In a benchtop centrifuge, a motor and rotor unit of about 300 g floats on three soft mounts at 40 mm radius, which keep its imbalance out of the case from 1,200 to 7,000 rpm. Measured from the underside of the unit's 3 mm steel plate, which has a 15 mm hole for each mount, the fixed floor lies 4 mm below, and a post rises through the hole: 9.4 mm across up to 4 mm, 7.8 mm up to a step at 10 mm, then 5.7 mm up to an 18 mm washer at 12.5 mm. Under its own weight the unit may sink 0.5 mm, and from there it must meet soft stops after 0.8 mm up, down or sideways, since one unpaired tube can throw it that far; the motor runs warm, and we need 30,000 mounts a year.

Spring and stops are one piece of soft silicone, which keeps its softness beside a warm motor.

A cup wall only 0.8 mm thick is the spring. I estimate 2 N/mm upright and 0.75 N/mm sideways, to be tested. Three cups then sink 3 N / (3 × 2) = 0.5 mm, and sway at √(3 × 750 / 0.3) = 87 rad/s, or 830 rpm, below the slowest run; an upright resonance near 1350 rpm and a tilting one near 1900 rpm are to be tested. Both lie among the running speeds, and the rotor's imbalance, high above the mounts, drives the tilting one. So the mounts as drawn miss the need: they keep imbalance out only above about √2 × 1900 = 2,700 rpm, not from 1,200. For 1,200 rpm the tilting resonance must fall to 1,200 / √2 = 850 rpm, which takes a wall of about 2 × (850 / 1900)² = 0.4 N/mm upright, and that sinks 3 N / (3 × 0.4) = 2.5 mm. That is more than the 0.5 mm allowed, so at 40 mm radius no such cup meets both needs. The lead engineer must choose between them before the mould is ordered. If a 2.5 mm sink is allowed, the cup must be redrawn for 0.4 N/mm and its resonances tested, and the posts made 2 mm longer: the plate then sinks 2.5 mm but hangs 4 + 2 - 2.5 = 3.5 mm above the floor, just as it does now with 4 - 0.5. The washers rise with the posts, so the cup's collar must be made 2 mm taller too, or the unit meets its upward stop only after 0.8 + 2 = 2.8 mm. If the 0.5 mm stands, imbalance reaches the case from 1,200 to about 2,700 rpm, and most near 1900 rpm. I'd allow the 2.5 mm, since the rotor then runs at the same height as now. The model below keeps to the 0.5 mm, with the 0.8 mm wall and the posts as they are, so it still misses the need.

At the cup's top a sleeve 3 mm high is clamped into the 2.5 mm between step and washer, so it can't creep along the post. A 3 mm groove buttons into the plate, and the 18 mm foot is hollow, so it squeezes through the 15 mm hole.

The thick parts are the stops. With the unit's weight on it, the foot hangs 0.8 mm above the floor and the outer collar 0.8 mm below the washer, and the 11 mm bore has 0.8 mm round the post.

The model, in CadQuery:

```python
"""Isolator. A cup: its rim is buttoned into the plate, and its sleeve is clamped on the step of the post. The rim's foot lands on the floor, its bore on the post, its collar on the washer."""

import cadquery as cq

WALL = 2.5
FOOT_H = 8
FLOOR = FOOT_H + WALL
PLATE_Z = FLOOR + 4
PLATE_T = 3
PLATE_HOLE = 15
ISOLATOR_D, CUP_BORE, CUP_H, CUP_WALL, SLEEVE_H, SQUEEZE = 20, 11, 10, 0.8, 2.5, 0.5
SWAY, SAG = 0.8, 0.5  # the motor and rotor unit's travel each way from where it hangs, and how far its weight lowers it
POST_D = 6


def turned(*points):
    """A profile of (r, z) or (r, z, corner radius), revolved about z."""
    outline = [p[:2] for p in points]
    profile = cq.Sketch().polygon([*outline, outline[0]])
    for r, z, radius in (p for p in points if len(p) == 3):
        profile = profile.vertices(cq.selectors.NearestToPointSelector((r, z, 0))).fillet(radius).reset()
    return cq.Workplane("XZ").placeSketch(profile).revolve(360, (0, 0, 0), (0, 1, 0))


r, neck, bore, sleeve = ISOLATOR_D / 2, PLATE_HOLE / 2, CUP_BORE / 2, POST_D / 2 + 1.2
low, collar, top = FLOOR + SWAY + SAG - PLATE_Z, CUP_H + SLEEVE_H - SWAY + SAG, CUP_H + SLEEVE_H + SQUEEZE

result = turned((bore, low), (r - 1.2, low, 1), (r - 1, 0), (neck, 0), (neck, PLATE_T), (r, PLATE_T), (r - 0.2, collar), (neck + 0.3, collar), (neck + 0.2, PLATE_T + 1.5, 0.5),
              (bore + CUP_WALL, PLATE_T + 1.5, 0.5), (bore + CUP_WALL, CUP_H + 1.2, 0.8), (sleeve, CUP_H + 1.2), (sleeve, top), (POST_D / 2, top), (POST_D / 2, CUP_H), (bore, CUP_H))
```
